Please design the plate that closes the far end of a ball screw axis and holds the screw's free bearing. Take heights from the underside of the axis's profile, and depths outward from its end face.

The profile's end is 40 wide and 20 high. It has M5 threads 16 mm deep at ±10 mm, height 10, and two 3 mm pins on the centreline at heights 3.2 and 16.8, standing out 4 mm. The bearing is 8 × 19 × 6 mm, centred at height 51, with its inner face at depth 1.8. It must be free to slide as the screw grows. During assembly the 16 mm screw is wound out through the plate.

If the drive overruns, the carriage stalls against the plate with 678 N at height 51. On the vertical axis the plate is at the bottom, and the 10 kg load adds 98 N: 776 N. Nothing may reach below height 0, where there is a table. Quantity: 1,600 a year.

The bearing must sit square and on line with the pins, so the plate is milled from 6061-T6 and bored. It is 40 × 65 × 8 mm.

The 19 mm seat is 7 mm deep from outside. A 1 mm lip remains, and the bearing floats 0.8 mm off it. The lip's bore is 17 mm so that the 16 mm screw can pass.

A stalled carriage bends the plate most at the M5 screws, and most of all on the vertical axis: 776 N × 41 mm = 32 N m. Between and beside the counterbores 21 mm of full thickness is left, which gives 142 MPa, just over half of the 276 MPa yield. The counterbores are 5.2 mm deep and sink the 5 mm heads.

The upper pin hole is reamed 3 mm and places the plate. The lower one is 3.05 mm: it only stops rotation and takes up the error in the pins' distance.

The model, in CadQuery:

```python
"""End plate."""

import math
import cadquery as cq

CLEARANCE = {3: 3.4, 4: 4.5, 5: 5.5}
COUNTERBORE = {3: 6, 4: 8, 5: 9.5}
DRILL_POINT = 140
LEAD_IN = 0.5
DOWEL_D = 3
DOWEL_IN_PLATE = 4.5
DOWEL_HEIGHTS = (3.2, 16.8)
DOWEL_PAIR_D = (3.05, DOWEL_D)  # in the plate: the close hole places it, the wider one clocks it and takes up the error in their distance
DOWEL_PILOT_D, DOWEL_LEAD_IN, PAST_REAMER = 2.8, 0.3, 0.6
PROFILE_W = 40
PROFILE_H = 20
SLOT_X = 10
PORTS = [(side * SLOT_X, PROFILE_H / 2) for side in (-1, 1)]
DOWELS = [(0, height) for height in DOWEL_HEIGHTS]
AXIS_Z = 51
PLATE_T, PLATE_SEAT = 8, 2.8
END_PLATE_H, END_PLATE_CORNER = 65, 1.5
BEARING_D = 19
FAR_SEAT = 7
FAR_LIP_D = 17


def point_length(d):
    return d / 2 / math.tan(math.radians(DRILL_POINT / 2))


def turned(*points):
    """A solid of revolution about Z through (radius, z) points."""
    return cq.Workplane("XZ").polyline(points).close().revolve(360, (0, 0), (0, 1))


def dowel_hole(d, depth, beyond):
    """What a blind reamed hole takes away, from z = 0 up; its pilot drill goes on beyond the reamer."""
    r, pilot = d / 2, DOWEL_PILOT_D / 2
    return turned((0, 0), (0, depth + beyond + point_length(DOWEL_PILOT_D)), (pilot, depth + beyond), (pilot, depth), (r, depth), (r, DOWEL_LEAD_IN), (r + DOWEL_LEAD_IN, 0))


def plate_outline(width, height, corner):
    return [(-width / 2, 0), (width / 2, 0), (width / 2, height - corner), (width / 2 - corner, height), (corner - width / 2, height), (-width / 2, height - corner)]


def profile_plate(width, height, corner):
    """The blank of a plate that is screwed and dowelled to a profile's end; z = 0 lies on the profile."""
    plate = (
        cq.Workplane("XY")
        .polyline(plate_outline(width, height, corner))
        .close()
        .extrude(PLATE_T)
        .faces(">Z")
        .workplane(origin=(0, 0, PLATE_T))
        .pushPoints(PORTS)
        .cboreHole(CLEARANCE[5], COUNTERBORE[5], PLATE_T - PLATE_SEAT)
    )
    for (x, y), d in zip(DOWELS, DOWEL_PAIR_D):
        plate = plate.cut(dowel_hole(d, DOWEL_IN_PLATE, PAST_REAMER).translate((x, y, 0)))
    return plate


blank = profile_plate(PROFILE_W, END_PLATE_H, END_PLATE_CORNER)
result = (
    blank.faces(">Z")
    .workplane(origin=(0, AXIS_Z, PLATE_T))
    .cboreHole(FAR_LIP_D, BEARING_D, FAR_SEAT)
    .faces(">Z")
    .edges(cq.selectors.RadiusNthSelector(-1))
    .chamfer(LEAD_IN)
)
```
